The front of a 3.7 kg robot rides on a swivelling roller, and this piece carries that roller and helps the nose climb door sills of 18 mm (a ramp on the belly just ahead of the well first lifts the nose, so the edge reaches this piece at belly height); it may briefly bear the whole 36 N. Heights are from the floor and distances from the swivel axis: it turns in a round well of 22.5 mm radius, narrowing to 22.2, in a belly 12 mm high, under a 7.6 mm post whose face is at 28, and it holds a 4 mm steel stem whose 6.8 mm head must sit just below 23.4. The barrel roller, 21 mm in diameter and 20 wide, trails by 7 mm on a 3 × 26 mm steel axle at 10.5 height, hair and grit get everywhere, and the yearly need is 120,000.

A sill would stop dead against a small roller, so the holder itself is the ramp. It is a closed bowl round the roller: its outside rises from 4.5 mm height to 13 mm at about 39°, past the belly, so an edge meets a slope all the way.

Acetal slides on the post without grease and grips steel pins. The piece is injection moulded, with two slides for the axle's bores.

The bowl's outer radius is about 21.5 mm, which leaves 0.6 to 1 mm to the well. The roller has at least 1 mm of room round its barrel and 0.4 to 0.6 mm at each end.

The axle presses from the side into 2.91 mm bores and sits 2.5 mm deep at each end: 18 N / (3 × 2.5) = 2.4 MPa. The stem presses into a 3.94 mm bore in a central boss, from below, so its head carries the holder when the robot is lifted. Walls are about 2 mm.

CAD program (build123d, mm):

```python
"""Caster holder."""

from functools import cache
from build123d import *

DRAFT = 1.0
RIB_DRAFT = 0.6
THIN_CORNER_R = 0.9
SIDES = (1, -1)  # left, right
BELLY = 12.0
CASTER_WELL_R = 22.5
CASTER_TRAIL, CASTER_R, CASTER_W = 7.0, 10.5, 20.0
CASTER_CONE = ((11.0, 4.5), (CASTER_WELL_R - 1, BELLY + 1))  # it rises past the belly, so that a sill meets a slope
AXLE_NOTCH = (4.0, 8.0)  # width and top of the notch under each end of the axle
CASTER_TOP = 28.0
STEM_D = 4.0
STEM_FOOT = 23.4


def figure(*corners, r=0):
    """A closed outline through corners (x, y) or (x, y, radius); r rounds those that name no radius."""
    with BuildSketch() as sketch:
        with BuildLine():
            Polyline(*[c[:2] for c in corners], close=True)
        make_face()
        for c in corners:
            if radius := c[2] if len(c) > 2 else r:
                fillet(sketch.vertices().sort_by_distance(c[:2])[0], radius)
    return sketch.face()


def oblong(xs, ys, r=0):
    return figure((xs[0], ys[0]), (xs[1], ys[0]), (xs[1], ys[1]), (xs[0], ys[1]), r=r)


def centred(length, width, at=(0, 0), r=0, turn=0):
    return Pos(*at) * Rot(0, 0, turn) * oblong(span(0, length), span(0, width), r)


def span(middle, width):
    return middle - width / 2, middle + width / 2


def disc(r, at=(0, 0)):
    return Pos(*at) * Face(Wire.make_circle(r))


def drafted(sketch, start, end, draft=DRAFT, on=Plane.XY):
    """The sketch extruded from start to end above the plane, narrowing by the draft on the way."""
    body = Solid.extrude(Pos(0, 0, start) * sketch.face(), (0, 0, end - start))
    if draft:
        sides = [f for f in body.faces() if abs(f.normal_at().Z) < 0.01]
        body = body.draft(sides, Plane((0, 0, start), z_dir=(0, 0, end - start)), draft)
    return on.location * body


def revolved(*profile, at=(0, 0), on=Plane.XY):
    """A profile of (r, z) or (r, z, radius) turned about the plane's normal; its seam lies to the rear."""
    return on.location * Pos(*at) * Solid.revolve(Plane.YZ * figure(*profile), 360, Axis.Z)


def common(a, b):
    return (a & b).solid()


def pocket(*args, **words):
    add(drafted(*args, **words), mode=Mode.SUBTRACT)


def cut(*bodies):
    add(list(bodies), mode=Mode.SUBTRACT)


def bores(places, d, start, end, draft=0, on=Plane.XY):
    return [drafted(disc(d / 2, at), start, end, draft, on) for at in places]


def holes(*args, **words):
    cut(*bores(*args, **words))


def posts(places, d, foot, top, on=Plane.XY):
    """Round posts, d across at the top and wider toward the foot."""
    add(bores(places, d, top, foot, -RIB_DRAFT, on))


def inside_corners(body, x=(-999, 999), y=(-999, 999), z=(-999, 999)):
    """The sharp, hollow edges of a body that lie within those bounds."""
    faces, corners = {}, []
    for face in body.faces():
        for edge in face.edges():
            faces.setdefault(edge, []).append(face)
    for edge, pair in faces.items():
        if len(pair) == 2 and all(low <= v <= high for t in (0, 0.5, 1) for v, (low, high) in zip(edge @ t, (x, y, z))):
            a, b = (face.normal_at(edge @ 0.5) for face in pair)
            if a.get_angle(b) > 30 and a.cross(b).dot(edge % 0.5) < 0:
                corners.append(edge)
    return corners


def blend(part, radius, where=lambda edge: True, **bounds):
    """Rounds the inside corners of what is built so far."""
    fillet(list(filter(where, inside_corners(part.part, **bounds))), radius)


@cache
def caster_arch(grow, width):
    """The room round the barrel of the roller."""
    half, (mid, end) = width / 2, (CASTER_R + grow + by for by in (0.3, -1.9))
    with BuildSketch() as plan:
        with BuildLine():
            for s in SIDES:
                ThreePointArc((s * half, s * end), (0, s * mid), (-s * half, s * end))
                Line((s * half, s * end), (s * half, -s * end))
        make_face()
    crown = figure((-mid - 0.5, 0), (mid + 0.5, 0), (mid + 0.2, 2 * CASTER_R + grow + 2.5, 8 + grow), (-mid - 0.2, 2 * CASTER_R + grow + 2.5, 8 + grow))
    return Pos(0, CASTER_TRAIL) * common(drafted(crown, -20, 20, 0, Plane.YZ), drafted(plan.face(), 0, 30))


def caster_holder_blank():
    (tip, low), (r, rim) = CASTER_CONE
    with BuildPart() as part:
        dome = revolved((0, low), (tip, low, 12), (r, rim, 1), (r + 0.15, CASTER_TOP - 1), (0, CASTER_TOP - 1))
        add(dome)
        cut(revolved((0, low + 2), (tip - 0.7, low + 2, 8), (r - 2, rim + 0.95, 1), (r - 1.8, CASTER_TOP - 1), (0, CASTER_TOP - 1)))
        add(common(caster_arch(3.1, CASTER_W + 6.4),
                   revolved((0, low + 1), (tip - 0.35, low + 1, 11), (r - 0.6, rim + 0.8, 1), (r - 0.5, CASTER_TOP), (0, CASTER_TOP))))
        blend(part, THIN_CORNER_R, y=(-r, 0))
        posts([(0, 0)], 8.4, 22, CASTER_TOP - 0.1)
        blend(part, THIN_CORNER_R, z=(2 * CASTER_R, CASTER_TOP))
        cut(caster_arch(1.0, CASTER_W + 1.4))
        blend(part, THIN_CORNER_R, x=span(0, CASTER_W + 2))
        pocket(centred(CASTER_W + 4.6, AXLE_NOTCH[0], (0, CASTER_TRAIL)), low, AXLE_NOTCH[1], 3)
        holes([(0, 0)], 7.6, 10, STEM_FOOT, RIB_DRAFT)
        holes([(0, 0)], STEM_D - 0.06, 23, CASTER_TOP)
    return part.part


def axle_bore(side):  # the axle is pressed in from the side
    return drafted(disc(2.91 / 2, (CASTER_TRAIL, CASTER_R)), side * CASTER_W / 2, side * CASTER_WELL_R, 0, Plane.YZ)


with BuildPart() as part:
    add(caster_holder_blank())
    cut(*map(axle_bore, SIDES))

result = part.part
```
